Small robot cars need a tyre that grips smooth floors and the odd damp pavement. The wheel carries 15 N and pushes with up to 13 N at the tread, both ways. It must hold its axle at least 33 mm off the floor when loaded, and may be up to 80 mm across and 20 mm to each side of its middle plane.

The rim is ABS. On each side it has a 50 mm seat from 9.2 to 11.8 mm off the middle plane, between a 51.6 mm rib on the inside and a 52 mm flange whose outer face is at 13 mm. A foam ring, 60 mm across and 16 mm wide, lies round the rim's middle and backs the tread. Keep the weight down. 50,000 a year.

Grip and stretch point to natural rubber. I make the tyre hollow to save weight and let the foam back the tread. It is 69 mm across, so it may squash 1.5 mm before the axle drops to 33 mm.

It is moulded in two halves round a loose core, which comes out with the tyre and is then pulled through the bore. The bore must stretch from 49.2 to 61.6 mm for that, 25%, which natural rubber takes. The halves part round the crown and leave a seam 0.1 mm high.

The beads fill the rim's seats and are 0.8 mm smaller, so they grip while the glue sets. The crown has 1.6 mm deep grooves over a 2.1 mm wall. The tread repeats 24 times, with hooked blocks and shoulder lugs cut by 0.9 mm sipes.

Some ribs lie across the mould's pull and must fold to come out. The first shots have to prove that they don't tear.

The part in CadQuery (millimetres):

```python
"""Tyre."""

from math import atan2, degrees, dist
import cadquery as cq

RIM_D = 52
RIM_W = 26
BEAD_SEAT_D = 50
RIM_FLANGE_T = 1.2
BEAD_W = 2.6
TYRE_D, TYRE_W, CROWN_W, SHOULDER, SHOULDER_R = 69, 26.8, 5, (33.9, 12.4), 3.2
TREAD_DEPTH, SHOULDER_FLOOR_D, PITCHES, SIPE_W = 1.6, 62.6, 24, 0.9
SEAM_H, SEAM_W = 0.1, 0.3  # round the crown, where the mould parts
SIDEWALL = [(29, TYRE_W / 2), (27.8, 13.2), (27.5, 13.4), (27.2, 13), (26.9, 13.2), (26.6, 12.8), (RIM_D / 2, 12.7)]  # with two fine rings
TYRE_ROOM, BEAD_GRIP = [(26.5, 9.2), (28.5, 9.8), (30, 8.2), (30.8, 2.5)], 0.8  # the beads are stretched on and glued
HOOK_AT, HOOK = 2, [(-1.45, -2), (1.45, -1.9), (1.45, 3.7), (5.9, 5.4), (5.7, 6.1), (3.6, 7.5), (-1.45, 6)]
HOOK_SIPES = [[(0, -0.4), (0, 4.9), (2.4, 5.65)]]
LUG_AT, LUG = 1.3, [(-3.6, 9), (-1.3, 7.8), (3.6, 9.2), (3.6, 15), (-3.6, 15)]
LUG_SIPES = [[(-2.1, 11.3), (-2.1, 9.9), (-1.1, 9.35), (2.1, 10.25), (2.1, 11.3)], [(0, 11.6), (0, 15)]]


def tread_block(at, outline, sipes):
    """One block with its sipes, standing out from under the tread's floor."""
    sketch = cq.Sketch().polygon([*outline, outline[0]])
    for sipe in sipes:
        for a, b in zip(sipe, sipe[1:]):
            middle = ((a[0] + b[0]) / 2, (a[1] + b[1]) / 2)
            angle = degrees(atan2(b[1] - a[1], b[0] - a[0]))
            sketch = sketch.push([middle]).slot(dist(a, b), SIPE_W, angle=angle, mode="s")
    block = cq.Workplane("YZ").workplane(offset=SHOULDER_FLOOR_D / 2 - 1).placeSketch(sketch).extrude(6)
    return block.rotate((0, 0, 0), (0, 0, 1), degrees(2 * at / TYRE_D))


def both_sides(half):
    """A section about the wheel's middle plane, from the points of one half."""
    return [*half, *[(r, -z) for r, z in reversed(half)]]


def crown(r):
    """The middle of the tread at that radius, from the seam outward."""
    return [(r + SEAM_H, SEAM_W / 4), (r, SEAM_W / 2), (r, CROWN_W / 2)]


def tread_grooves():
    """What lies between the blocks, over one pitch."""
    side = TYRE_W / 2 + 0.5
    blocks = [tread_block(HOOK_AT, HOOK, HOOK_SIPES), tread_block(LUG_AT, LUG, LUG_SIPES)]
    blocks += [block.rotate((0, 0, 0), (1, 0, 0), 180) for block in blocks]
    grooves = (
        cq.Workplane("XZ")
        .polyline(both_sides([*crown(TYRE_D / 2 - TREAD_DEPTH), (SHOULDER_FLOOR_D / 2, side), (TYRE_D / 2 + 1, side)]))
        .close()
        .revolve(360 / PITCHES, (0, 0, 0), (0, 1, 0))
    )
    standing = [
        block.rotate((0, 0, 0), (0, 0, 1), (i - 0.5) * 360 / PITCHES).val()
        for i in range(3)
        for block in blocks
    ]
    return cq.Workplane(obj=grooves.val().cut(*standing).clean())


def tyre_pitch():
    seat, bead = (BEAD_SEAT_D - BEAD_GRIP) / 2, RIM_W / 2 - RIM_FLANGE_T
    half = [*crown(TYRE_D / 2), SHOULDER, *SIDEWALL, (RIM_D / 2, bead), (seat, bead), (seat, bead - BEAD_W), *TYRE_ROOM]
    shoulders = cq.selectors.BoxSelector((SHOULDER[0] - 0.1, -TYRE_W, -1), (SHOULDER[0] + 0.1, TYRE_W, 1))
    section = cq.Sketch().polygon([*both_sides(half), half[0]]).vertices(shoulders).fillet(SHOULDER_R).reset()
    return (
        cq.Workplane("XZ")
        .placeSketch(section)
        .revolve(360 / PITCHES, (0, 0, 0), (0, 1, 0))
        .cut(tread_grooves())
    )


pitch = tyre_pitch()
pitches = [pitch.rotate((0, 0, 0), (0, 0, 1), i * 360 / PITCHES).val() for i in range(PITCHES)]
tyre = pitches[0].fuse(*pitches[1:]).clean()

result = cq.Workplane(obj=tyre)
```
